A scissor lift is raised by a screw actuator that pushes on one of its leg frames. This part ties the frame's two legs together and takes that push.

Datum: the middle of the part, with x across the lift.
- Legs: steel box tube 20 wide and 30 high, inner faces 212 mm apart. The joint to them is permanent.
- Two 6 mm steel lugs stand on the part at x = ±19.2 and carry the actuator's eye, 70 mm behind the datum and 48 mm above it.
- Load: up to 6 kN at the eye. Its line slopes 21 to 64 degrees to the legs and passes as much as 85 mm from the part's axis, at 56 degrees.
- A 12 mm rod crosses parallel to the part, 30 mm in front of the datum. Keep clear of it.
- Damp greenhouse air.
- 10 a year.

The push both bends and twists this part: 6 kN × 85 mm is 510 N m, half to each leg. An open section would twist, so I take closed box tube in S355, which also welds to legs and lugs.

The size is 40 × 30 with a 3 mm wall, sawn to 212 mm. Twist gives 255,000 / (2 × 37 × 27 × 3) = 43 MPa in shear. The sloping push bends the section both ways: taken as simply supported, 3,000 N × 87 mm × (0.82 / 3,390 + 0.57 / 4,070) is 100 MPa at the corners. Together that is about 125 MPa, a third of yield, which leaves room for the welds.

The 40 mm width gives the lugs a broad seat and still clears the rod by 4 mm. The 30 mm height matches the legs. Welding closes both ends, so a 4 mm hole in the underside, well away from the lugs, lets the hot air out.

CAD program (build123d, mm):

```python
"""Thrust tube."""

from collections import namedtuple
from build123d import *

LEG_W = 20
LEG_H = 30
LEG_WALL = 2
INNER_X = 116
CROSS_L = 2 * INNER_X - LEG_W
THRUST_W = 40
TAP_DRILL = {2: 1.6, 3: 2.5, 4: 3.3, 5: 4.2, 6: 5, 8: 6.8}
CUT = Mode.SUBTRACT
FLIP = Rot(180, 0, 0)
Holes = namedtuple("Holes", "places d depth thread sunk cone reamed", defaults=(0, None, 0, False))


def drill(*patterns):
    for h in patterns:
        r = (TAP_DRILL[h.d] if h.thread else h.d) / 2
        mouth = [(h.d / 2, 0)]
        if h.sunk:
            mouth = [(h.sunk[0] / 2, 0), (h.sunk[0] / 2, -h.sunk[1]), (h.d / 2, -h.sunk[1])]
        if h.cone:
            mouth = [(h.cone / 2 + 0.3, 0.3), (h.d / 2, (h.d - h.cone) / 2)]
        thread = [(h.d / 2, -h.thread), (r, -h.thread)] if h.thread else []
        tool = Solid.revolve(half_section([(0, mouth[0][1]), *mouth, *thread, (r, -h.depth), (0, -h.depth - 0.6 * r)]), 360, Axis.Z)
        with Locations(*h.places):
            add(tool, mode=CUT)


def half_section(points):
    return Face(Wire.make_polygon([(r, 0, z) for r, z in points]))


def box_tube(w, h, wall, start, end, plane):
    with BuildSketch(plane.offset(start), mode=Mode.PRIVATE) as section:
        RectangleRounded(w, h, wall + 1)
        RectangleRounded(w - 2 * wall, h - 2 * wall, 1, mode=CUT)
    extrude(section.sketch, end - start)


def vent_holes():
    return [Holes([Pos(CROSS_L / 3, 0, -LEG_H / 2) * FLIP], 4, 5)]


wide = THRUST_W
wall = LEG_WALL + 1

with BuildPart() as tube:
    box_tube(wide, LEG_H, wall, -CROSS_L / 2, CROSS_L / 2, Plane.YZ)
    drill(*vent_holes())

result = tube.part
```
